Front half of a toy car's receiver case, 40,000 a year. It clips from behind into a tile 5 mm thick with a 42 mm square window, whose edges are rounded by 2.4 mm. Datum: the tile's middle; z forward, y up.

- Circuit board: 50 x 55 mm, top at z -9.5, where the rear half also meets you. Four 2 mm screws from behind at (±22.2, ±24.7).
- Two power sockets, 6 mm noses ending at z 5, at (±7, 0).
- Switch lever, 2 x 2 mm, to z 6.7, at (0, -9.5), moving 2 mm along x.
- Infrared module behind (0, 11); it must see out.
- Micro USB socket at the lower edge, its middle 1.3 mm above the board; the lead's grip needs 11.4 x 8.2 mm.

Side tiles leave 61 mm of width. The case must stay in when a child pushes in the plugs, yet clip in without tools.

The tile is gripped between a shoulder behind it and two barbs in front. A square block of 41.7 mm passes through the window, and the 54 x 59 mm box behind it holds the board with 0.5 mm to spare all round.

Each barb stands out by 0.8 mm past the window's edge. A closed wall 1.5 mm thick would hardly give that much, so slits above and below free a strip 30 mm long that bends like a beam held at both ends. The window's straight edge presses on the ends of the 12 mm wide barb, 9 mm from the strip's ends, so the strain is 3 x 1.5 x 0.8 x 21/(9² x 33) = 2.8 per cent. In a strip of 27 mm it would press 7.5 mm from the ends, and the strain would be 3 x 1.5 x 0.8 x 19.5/(7.5² x 31.5) = 4 per cent. That is the most that polycarbonate takes even once, and would leave nothing for the slits' square corners. The barb's back slopes to bear on the window's rounded edge.

A dish 38 mm across and 2.5 mm deep brings the face down level with the socket noses. The switch lever lies in it, below the rim. Tinted clear PC lets infrared through, so the module needs only a small moulded lens and no hole.

The rim that meets the rear half has most of the USB opening, with a shallow recess for the lead's grip. The recess leans in by 3° a side, so it is 12 mm wide at the seam to leave the grip its 11.4 mm at the top; from 11.4 mm at the seam it would come in to 10.8 mm, 0.6 mm too narrow. The rear half has the lowest 2.8 mm of the recess, and its designer is asked to make that 12 mm wide at the seam too. The core reaches through the shoulder to form the barbs, and two small slides form the upper slits.

The part in CadQuery (millimetres):

```python
"""Receiver front. The block passes through a square tile, which is held between the shoulder and two barbs. Each barb stands on a strip of wall that is cut free above and below."""

import math
import cadquery as cq

DRAFT = 0.6
WALL = 1.5
SHUT_OFF = 3  # the lean of notches and slots where the mould's halves shut on each other
COVE = 0.8
TILE_EDGE = 65
TILE_THICK = 5
TILE_FRAME = 11.5
WINDOW_ROUND = 2.4
NOSE = TILE_THICK / 2
SQUARE_WINDOW = TILE_EDGE / 2 - TILE_FRAME
HOOK_WIDTH = 12
HOOK_THICK = 1.2
HOOK_LEAD = 2.6
BARB = 0.8
BARB_ANGLE = 40
SLOT_IN = 0.25
PILOT_D = 1.75
BOSS_R = 2
WINDOW_PLAY = 0.15
BLOCK, BLOCK_FACE, DISH_D, DISH_DEPTH = 2 * (SQUARE_WINDOW - WINDOW_PLAY), 7.2, 38, 2.5
BOX_WIDTH = 54
BOX_LENGTH = 59
BOX_CORNER = 5
BOARD_TOP = -9.5
BOX_SCREWS = [(i * 22.2, j * 24.7) for i in (-1, 1) for j in (-1, 1)]
JACK_AT = 7
JACK_BUSH_D = 6
SWITCH_AT = -9.5
SWITCH_TRAVEL = 2
LENS_AT = 11
LENS_D = 3.6
USB_WIDTH, USB_HEIGHT, USB_AT = 8.2, 3.2, 1.3  # the opening round a micro USB B socket, and its middle over the board
USB_GRIP_WIDTH, USB_GRIP_HEIGHT, USB_RECESS = 12, 8.2, 0.4  # a blind recess for the grip of its plug; its width at the seam, which leaves 11.4 at the top
CLIP_SPAN, CLIP_UNDER, CLIP_SLIT = 30, -1, 1  # the springy strips that carry the block's barbs, long enough to bend by BARB


def sin(degrees):
    return math.sin(math.radians(degrees))


def cos(degrees):
    return math.cos(math.radians(degrees))


def tan(degrees):
    return math.tan(math.radians(degrees))


def level(z, x=0, y=0):
    return cq.Workplane("XY", origin=(x, y, z))


def slab(width, length, corner, start, end, draft=DRAFT, at=(0, 0)):
    """A block with rounded corners from one height up to another; it narrows on the way by the draft."""
    outline = cq.Sketch().rect(width, length).vertices().fillet(corner)
    return level(start, *at).placeSketch(outline).extrude(end - start, taper=draft)


def box_outline(start, end, inset=0):
    return slab(BOX_WIDTH - 2 * inset, BOX_LENGTH - 2 * inset, BOX_CORNER - inset, start, end)


def hook(root, catch):
    """A barb on a wall that ends at x = 0. Its back bears on the rounded edge of a tile's window at z = catch."""
    touch = WINDOW_PLAY + WINDOW_ROUND * (1 - cos(BARB_ANGLE))
    back = lambda x: (x, catch + (x - touch) / tan(BARB_ANGLE))
    x, z = back(WINDOW_PLAY + BARB)
    knee = back(touch - WINDOW_ROUND * tan(BARB_ANGLE / 4) * sin(BARB_ANGLE))  # from here to its root it follows the edge at half that slope
    foot = (-0.1, knee[1] - (knee[0] + 0.1) / tan(BARB_ANGLE / 2))
    points = [
        (-HOOK_THICK - 0.3, root),
        (-SLOT_IN, root),
        foot,
        knee,
        (x, z),
        (x, z + 0.25),
        (-0.15, catch + HOOK_LEAD),
        (-HOOK_THICK - 0.05, catch + HOOK_LEAD),
    ]
    return cq.Workplane("XZ").polyline(points).close().extrude(HOOK_WIDTH / 2, both=True)


BARB_CATCH = NOSE - WINDOW_ROUND + WINDOW_ROUND * sin(BARB_ANGLE) + 0.03  # from the middle of the tile
DISH_R = (DISH_D**2 / 4 + DISH_DEPTH**2) / (2 * DISH_DEPTH)
DISH_CENTRE = BLOCK_FACE - DISH_DEPTH + DISH_R
CLIP_TOP = BARB_CATCH + HOOK_LEAD


def dish(more):
    return level(DISH_CENTRE).sphere(DISH_R + more)


def usb_notch():
    """The half of the charging port on this side of the seam. The socket fills the opening."""
    grip = BOARD_TOP + USB_AT + USB_GRIP_HEIGHT / 2
    recess = (
        level(BOARD_TOP, y=-BOX_LENGTH / 2)
        .rect(USB_GRIP_WIDTH, 4 * WALL)
        .extrude(grip - BOARD_TOP, taper=SHUT_OFF)
        .cut(box_outline(BOARD_TOP, grip, USB_RECESS))
    )
    opening = (
        level(BOARD_TOP, y=-BOX_LENGTH / 2)
        .rect(USB_WIDTH, 3 * WALL)
        .extrude(USB_AT + USB_HEIGHT / 2, taper=2)
    )
    return recess.union(opening)


shoulder = -NOSE - WALL

# drafted rooms whose floors are rounded into their walls
room = (
    slab(BLOCK - 2 * WALL, BLOCK - 2 * WALL, 1, shoulder, BLOCK_FACE - WALL)
    .faces(">Z").edges().fillet(COVE)
    .cut(dish(WALL))
    .union(box_outline(BOARD_TOP, shoulder, WALL).faces(">Z").edges().fillet(COVE))
)

block = slab(BLOCK, BLOCK, 1.4, -NOSE, BLOCK_FACE).faces(">Z").edges().fillet(0.7)
front = (
    box_outline(BOARD_TOP, -NOSE)
    .faces(">Z").edges().fillet(1.2)
    .union(block)
    .edges(cq.selectors.BoxSelector((-21, -21, -NOSE - 0.1), (21, 21, -NOSE + 0.1)))
    .fillet(COVE)
    .cut(dish(0))
)

lens_floor = DISH_CENTRE - math.sqrt(DISH_R**2 - LENS_AT**2)
front = front.union(level(lens_floor - 1.1, y=LENS_AT).sphere(LENS_D * 0.58))  # over the infrared module
front = front.cut(room)

# slots under the barbs
front = front.cut(
    level(shoulder)
    .rarray(BLOCK + 1, 1, 2, 1)
    .box(1.6, HOOK_WIDTH, BARB_CATCH - shoulder, centered=(True, True, False))
)

barb = hook(CLIP_UNDER, BARB_CATCH).translate((BLOCK / 2, 0, 0))
front = front.union(barb).union(barb.mirror("YZ"))
for start, end in ((shoulder, CLIP_UNDER), (CLIP_TOP, CLIP_TOP + CLIP_SLIT)):
    front = front.cut(
        level(start)
        .rarray(BLOCK + 1 - WALL, 1, 2, 1)
        .box(WALL + 1.6, CLIP_SPAN, end - start, centered=(True, True, False))
    )

bosses = level(shoulder).pushPoints(BOX_SCREWS).circle(BOSS_R + 0.15).extrude(BOARD_TOP - shoulder, taper=DRAFT)
pilots = level(BOARD_TOP).pushPoints(BOX_SCREWS).circle(PILOT_D / 2).extrude(shoulder + 0.45 - BOARD_TOP, taper=DRAFT)
jacks = level(0).pushPoints([(-JACK_AT, 0), (JACK_AT, 0)]).circle(JACK_BUSH_D / 2 + 0.2).extrude(BLOCK_FACE)
switch = slab(2 + SWITCH_TRAVEL + 0.8, 2.8, 0.4, 0, BLOCK_FACE, 0, (0, SWITCH_AT))

result = front.union(bosses).cut(pilots).cut(jacks).cut(switch).cut(usb_notch())
```
